- Fairs the blunt back of a small delta aircraft to a thin trailing edge between its two elevons.
- Axes: y aft from the nose tip, z up from the floor.
- Front: bonds on a flat plywood spar, 3 thick, rear face at y 1,492. The spar has two 3.2 holes at x ±104, z 238.
- At that face the body runs from z 222 to z 265 on the centre line and thins toward both sides.
- Rear: the trailing edge lies at y 1,560, z 238, level with the elevons'.
- Sides: elevon roots begin at x ±127.5 and swing ±20°.
- Fins 7 thick stand over it at x ±121.
- Air load: about 10 N in all. Weight this far aft has to be balanced with lead in the nose.
- Need: two a year.

Every gram here costs ballast, so this is a hollow shell with walls of 0.75 to 1 mm. Sintered PA12 gives such a closed, tapering shape in one piece at two a year.

Straight lines run from the body's section at the spar to a trailing edge 1.6 mm thick. The hollow stops at 85% of the length, before the walls meet, and the rest is solid. The cone is 253 mm wide, so 1 mm stays free beside each elevon root.

A front wall gives the adhesive a face on the spar. Three windows in it save weight and let the powder out of the three rooms that two 0.8 mm ribs at x ±47 divide. Two 3 mm pegs, 2.5 mm long, enter the spar's holes and set the cone's height while the glue cures; they stay inside the spar's thickness.

The model, in build123d:

```python
"""Tail cone. Its front wall is bonded on the rear spar, which two pegs enter."""

import math
from bisect import bisect
from build123d import *

UPPER, LOWER = 1, -1
SKIN = {UPPER: 0.7, LOWER: 0.6}
PLY = 3
WALL = 0.8
GLUE = 0.1
SEAM = 0.5
CHINE_Z, CHINE_T = 240, 3.5
SWEEP, APEX_HALF = 74.25, 12
SPAR_Y = 1492
TAIL_Y = 1560
ROWS = {
    UPPER: [(0, 245, 22, 2, 1), (70, 259, 50, 2, 2), (135, 272, 72, 2, 3), (250, 288, 108, 2, 3), (400, 297, 140, 2.2, 3), (700, 298, 156, 2.8, 3),
            (1050, 299, 152, 3.4, 3), (1200, 292, 136, 3, 3), (1350, 282, 132, 2.8, 3), (1492, 265, 126, 2.5, 3), (1540, 256, 124, 2.5, 3)],
    LOWER: [(0, 238, 30, 2, 0.3), (70, 236, 60, 2, 1), (135, 232, 85, 2, 2), (290, 216, 130, 2, 2), (530, 188, 190, 2, 2), (800, 159, 240, 2.2, 2),
            (1090, 128, 248, 2.8, 2), (1140, 129, 248, 2.8, 3), (1250, 171, 240, 2.8, 5), (1360, 200, 222, 2.8, 7), (1492, 222, 126, 2.5, 7), (1540, 229, 95, 2.4, 7)],
}
CANOPY = [(0, 0), (125, 0), (165, 9), (195, 13), (250, 9), (380, 1.5), (450, 0), (1540, 0)]  # y, height over the ridge
CANOPY_HALF = 30
EDGE_RUN = 14  # over which the wing swells from its sharp edge
LAND, LAND_RUN = 7, 8  # flat rim along the body's side edges, and the run of its blend
ACROSS = sorted({s * u / 100 for u in (*range(0, 100, 4), 98.5, 100) for s in (1, -1)})  # shares of the half span
WEB_X = 47
RIM = 5
WINDOW_R = 4
TAIL_PEG_X, PEG_D = 104, 3
FIN_TOP = 371
ELEVON_X = 127.5
ELEVON_Z = 238
TRAILING = 1.6


def faired(rows, y):
    """The row at y, on cubics that pass through the given rows without overshoot."""
    k = min(max(bisect([r[0] for r in rows], y) - 1, 0), len(rows) - 2)
    step = rows[k + 1][0] - rows[k][0]
    t, values = (y - rows[k][0]) / step, []
    for c in range(1, len(rows[0])):
        rates = [(b[c] - a[c]) / (b[0] - a[0]) for a, b in zip(rows, rows[1:])]
        slopes = [rates[0], *(2 * p * q / (p + q) if p * q > 0 else 0 for p, q in zip(rates, rates[1:])), rates[-1]]
        start = (1 + 2 * t) * rows[k][c] + t * step * slopes[k]
        end = (3 - 2 * t) * rows[k + 1][c] + (t - 1) * step * slopes[k + 1]
        values.append((1 - t) ** 2 * start + t * t * end)
    return values


def half_span(y):
    return APEX_HALF + y / math.tan(math.radians(SWEEP))


def swell(x, half, fullness):
    return (1 - min(abs(x) / half, 1) ** fullness) ** 2


def rise(x, edge, run):
    """From 0 at the edge to 1, over about this run."""
    return math.expm1((x * x - edge * edge) / (2 * edge * run)) / math.expm1(-edge / (2 * run))


def contour(side, x, y):
    """Height of the outer surface: the flat rim, the thin wing, the swell of ridge or belly on it, and the canopy."""
    centre, half, fullness, wing = faired(ROWS[side], y)
    base, edge = CHINE_Z + side * CHINE_T / 2, half_span(y) - LAND
    x, rim = min(abs(x), edge), swell(edge, half, fullness)
    high = wing * rise(x, edge, EDGE_RUN) + (abs(centre - base) - wing) * (swell(x, half, fullness) - rim) / (1 - rim)
    if side == UPPER:
        high += faired(CANOPY, y)[0] * swell(x, CANOPY_HALF, 3)
    return base + side * high * rise(x, edge, LAND_RUN)


def skin_slope(side, x, y):
    return contour(side, x + 0.5, y) - contour(side, x - 0.5, y)


def skin_z(side, x, y, depth=0):
    return contour(side, x, y) - side * depth * math.hypot(1, skin_slope(side, x, y))


def crown_line(side, y, half, depth=0):
    """The middle of the section at y, so deep under the surface."""
    return Edge.make_spline([Vector(u * half, y, skin_z(side, u * half, y, depth)) for u in ACROSS], parameters=ACROSS)


def closed(a, b):
    return Wire([*a.edges(), Edge.make_line(a @ 1, b @ 1), *b.edges()[::-1], Edge.make_line(b @ 0, a @ 0)])


def block(xs, ys, zs):
    return Solid.make_box(xs[1] - xs[0], ys[1] - ys[0], zs[1] - zs[0], Plane((xs[0], ys[0], zs[0])))


def about(middle, width):
    return middle - width / 2, middle + width / 2


def bore(start, way, d, depth):
    return Solid.make_cylinder(d / 2, depth, Plane(start, z_dir=way))


def tail_room_end(half, share=0.85):
    """The two edges at which the room in the tail cone ends, so far along it."""
    y = SPAR_Y + share * (TAIL_Y - SPAR_Y)

    def z(side, x):
        return (1 - share) * skin_z(side, x, SPAR_Y) + share * (ELEVON_Z + side * TRAILING / 2) - side * WALL

    return [Edge.make_spline([Vector(u * half, y, z(side, u * half)) for u in ACROSS], parameters=ACROSS) for side in (UPPER, LOWER)]


def fair_edges(z, u0, u1, step):
    """Lines and arcs along a curve; they are shorter where it bends fast."""
    count, edges = max(math.ceil((u1 - u0) / step), 1), []
    for k in range(count):
        a, p, m, q, b = (Vector(u, z(u)) for u in (u0 + (u1 - u0) * (k + t / 4) / count for t in range(5)))
        edge = Edge.make_line(a, b) if ((a + b) / 2 - m).length < 0.03 else Edge.make_three_point_arc(a, m, b)
        wavy = max(edge.distance_to(p), edge.distance_to(q)) > step / 300 and b.X - a.X > step / 3
        edges += [*fair_edges(z, a.X, m.X, step), *fair_edges(z, m.X, b.X, step)] if wavy else [edge]
    return edges


def panel(top, bottom, u0, u1, radius=0, step=20):
    """The face between two curves, as a chain of arcs."""
    ends = [Edge.make_line((u, bottom(u)), (u, top(u))) for u in (u0, u1)]
    with BuildSketch() as sketch:
        add(Face(Wire([*fair_edges(bottom, u0, u1, step), ends[1], *fair_edges(top, u0, u1, step)[::-1], ends[0]])))
        if radius:
            fillet([v for v in sketch.vertices() if min(abs(v.X - u0), abs(v.X - u1)) < 0.01], radius)
    return sketch.sketch


def window(edges, u0, u1, low=0, high=FIN_TOP):
    top, bottom = edges
    return panel(lambda u: min(top(u) - RIM, high), lambda u: max(bottom(u) + RIM, low), u0, u1, WINDOW_R, 75)


def bond_z(side, x, y):
    """A glue line inside the skin of the aircraft's body; the windows are set in from here."""
    return skin_z(side, x, y, SKIN[side] + 1.5 * GLUE)


def frame_edges(y):
    return (lambda x: min(bond_z(UPPER, x, at) for at in (y, y + PLY)),
            lambda x: max(bond_z(LOWER, x, at) for at in (y, y + PLY)))


hollow = True

half, wall_y = ELEVON_X - 1, SPAR_Y + WALL
edge = [Edge.make_line((-half, TAIL_Y, z), (half, TAIL_Y, z)) for z in about(ELEVON_Z, TRAILING)[::-1]]
with BuildPart() as part:
    loft([Face(closed(crown_line(UPPER, SPAR_Y, half), crown_line(LOWER, SPAR_Y, half))), Face(closed(*edge))], ruled=True)
    if hollow:
        with BuildPart(mode=Mode.SUBTRACT):
            loft([Face(closed(crown_line(UPPER, SPAR_Y, half - 1, WALL), crown_line(LOWER, SPAR_Y, half - 1, WALL))), Face(closed(*tail_room_end(half - 1)))], ruled=True)
            add(block(about(0, 2 * half), (SPAR_Y - 1, wall_y), (0, FIN_TOP)), mode=Mode.SUBTRACT)
            for x in (-WEB_X, WEB_X):
                add(block(about(x, WALL), (SPAR_Y - 1, TAIL_Y), (0, FIN_TOP)), mode=Mode.SUBTRACT)  # ribs
        for xs in ((-94, -50), (-44, 44), (50, 94)):
            extrude(Plane.XZ.offset(-SPAR_Y) * window(frame_edges(SPAR_Y), *xs), amount=2 * WALL, dir=(0, 1, 0), mode=Mode.SUBTRACT)
        for x in (-TAIL_PEG_X, TAIL_PEG_X):
            add(bore((x, SPAR_Y, ELEVON_Z), (0, -1, 0), PEG_D, PLY - SEAM))

result = part.part
```
